Whole degrees are engraved round the lower edge of a rotary table's rim. A fixed mark on the body below has to show which one is meant.

- The rim is 152 mm in diameter, with 360 lines, 0.4 mm wide and open at the bottom edge. That edge is the datum.
- Directly under it stands the body's cast drum, 75 mm in radius at the datum and growing downward with 1.5 degrees of draft.
- On the drum, a patch 30 mm wide and reaching 33 mm down is free.
- The mark must come close to the lines without touching the turning table, and its reading end should not stand out past the rim.
- Coolant runs over it, and chips are brushed off it. No load otherwise.
- 1,500 a year.

Degree lines on this rim are 1.33 mm apart, so the mark must be thin and close. A strip of stainless steel 304, 0.6 mm thick, resists coolant without any coating. It is laser cut and rolled to the drum's curve.

The foot is 22 mm wide and 8 mm high, with two 2.4 mm holes, 16 mm apart, for 2 mm drive rivets. From it a tongue narrows to 4.5 mm and ends 0.3 mm below the table's edge, so it never rubs. The tongue lies flat on the drum, where a brush cannot bend it.

Because the drum leans inward, the tip's outer face is about 0.3 mm inside the rim. That is nearly level with the lines, which keeps the reading the same from a slight angle. An index line 0.15 mm wide and 4 mm long is cut in the tip.

The part in OpenSCAD (millimetres):

```openscad
/*
Pointer.

z = 0 is the middle of the foot's height, which sits on the drum 14 mm below the table's edge.
x points outward, and z up along the leaning drum. BODY_H (the table's edge) and POINTER_Z are heights above the body's base.
*/

$fn = 96;
DRUM_FN = 720;  // for the large radii
eps = 0.01;

SLIP = 0.05;  // between the strip and the drum
DRAFT = 1.5;
BODY_H = 50;
DRUM_R = 75;
RIVET_CLEAR = 2.4;
POINTER_Z = 36;
POINTER_T = 0.6;
POINTER_W = 22;
POINTER_H = 8;
POINTER_PITCH = 16;
TONGUE_ROOT = 10;
TONGUE_W = 4.5;
TONGUE_TOP = 13.7;
TIP_L = 4;  // the tip lies flat on the drum
INDEX_W = 0.15;
POINTER_R = DRUM_R + (BODY_H - POINTER_Z) * tan(DRAFT) + SLIP;

POINTER_HOLES = [for (side = [-1, 1]) side * (POINTER_PITCH / 2 / POINTER_R) * 180 / PI];
POINTER_SIDE = [
    [POINTER_W / 2, -POINTER_H / 2],
    [POINTER_W / 2, POINTER_H / 2],
    [TONGUE_ROOT / 2, POINTER_H / 2],
    [TONGUE_W / 2, TONGUE_TOP - TIP_L],
    [TONGUE_W / 2, TONGUE_TOP],
];
POINTER_OUTLINE = concat(
    POINTER_SIDE,
    [for (i = [len(POINTER_SIDE) - 1 : -1 : 0]) [-POINTER_SIDE[i][0], POINTER_SIDE[i][1]]]
);

module outline() {
    rotate([90, 0, 90])
        linear_extrude(POINTER_R + 1)
            polygon(POINTER_OUTLINE);
}

module ring() {
    translate([0, 0, -POINTER_H])
        linear_extrude(POINTER_H + TONGUE_TOP + 1)
            difference() {
                circle(r = POINTER_R + POINTER_T, $fn = DRUM_FN);
                circle(r = POINTER_R, $fn = DRUM_FN);
            }
}

module rivet() {
    translate([POINTER_R, 0, 0])
        rotate([0, 90, 0])
            cylinder(d = RIVET_CLEAR, h = 4, center = true);
}

module pointer() {
    difference() {
        intersection() {
            ring();
            outline();
        }

        for (angle = POINTER_HOLES)
            rotate([0, 0, angle])
                rivet();

        // index line
        translate([POINTER_R + POINTER_T, 0, TONGUE_TOP])
            cube([POINTER_T, INDEX_W, 2 * TIP_L], center = true);
    }
}

pointer();
```
